Design the lid of an upright housing round a combat robot's weapon motor. It keeps debris out and ties the housing's two side shells together at the top.

- The shells' inner faces are 101.6 mm apart. Their inturned edges leave 88.9 mm in the other direction.
- Each shell has two countersunk holes for M6 × 16 screws, 28 mm either side of the middle and 6.35 mm below the top edge. The shells are 6.35 mm thick there.
- The lid's upper face is level with the shells' top edge.
- The motor's terminals reach to 16.5 mm below that edge and must not be touched.
- When the robot lies on its back, up to its whole weight of 52 kg can rest here.
- One a year.

The screws come in from the sides, so the lid needs edges thick enough to thread. I mill it from 12.7 mm 6061-T6 plate. The screw line is then at mid-thickness, with 3.35 mm of metal above and below an M6 thread, and the underside stays 3.8 mm above the terminals.

It measures 88.7 × 101.5 mm. That is 0.2 and 0.1 mm less than the opening, so it slips in and the screws draw the shells up to it without bending them. Each long-way end has two M6 threads, 12 mm deep; a 16 mm countersunk screw reaches 9.65 mm past the shell.

With the robot on its back, 52 × 9.81 = 510 N goes into four screws, or 128 N each. The corners are chamfered by only 1 mm, and no hole goes through the plate. Each corner leaves a three-cornered gap of about 1 × 1 mm. Chamfers of 6 mm would leave about 6 × 6 mm there, and like any hole through the plate they would let debris fall in on the motor.

The model, in FreeCAD:

```python
"""Tower cap. The origin is in the middle of the plate, on the screw line and 6.35 below the shells' top edge; z is up, and the screws come in along y."""

import FreeCAD as App
import Part
from FreeCAD import Vector

CHANNEL_W = 101.6
WALL = 6.35
INSIDE_W = CHANNEL_W - 2 * WALL
BLOCK_W = INSIDE_W - 0.2  # between the shells' inturned edges: 0.2 under the opening as it measures
PITCH = {3: 0.5, 4: 0.7, 6: 1.0, 8: 1.25, 12: 1.75}
TAP_DRILL = {3: 2.5, 4: 3.3, 6: 5.0, 8: 6.8, 12: 10.2}
PLATE_W = CHANNEL_W - 0.1  # between the shells' inner faces
PLATE_T = 12.7
CAP_CORNER = 1  # small, to keep debris out
TOWER_SCREW_X = 28
TOWER_THREAD = 12
SIDES = (-1, 1)


def drill_depth(d, thread):
    return thread + 3 * PITCH[d]


def tapped(d, thread, point, direction):
    """Cutter for a blind tapped hole that goes in from point along direction."""
    thread_hole = Part.makeCylinder(d / 2, thread, point, direction)
    drill_hole = Part.makeCylinder(TAP_DRILL[d] / 2, drill_depth(d, thread), point, direction)
    return thread_hole.fuse(drill_hole)


def tower_taps(side, width, z):
    return [Vector(x, side * width / 2, z) for x in (-TOWER_SCREW_X, TOWER_SCREW_X)]


cap = Part.makeBox(BLOCK_W, PLATE_W, PLATE_T, Vector(-BLOCK_W / 2, -PLATE_W / 2, -PLATE_T / 2))
upright = [e for e in cap.Edges if abs(e.Vertexes[0].Z - e.Vertexes[-1].Z) > PLATE_T / 2]
cap = cap.makeChamfer(CAP_CORNER, upright)
for side in SIDES:
    for point in tower_taps(side, PLATE_W, 0):
        cap = cap.cut(tapped(6, TOWER_THREAD, point, Vector(0, -side, 0)))

result = cap.removeSplitter()
Part.show(result)
```
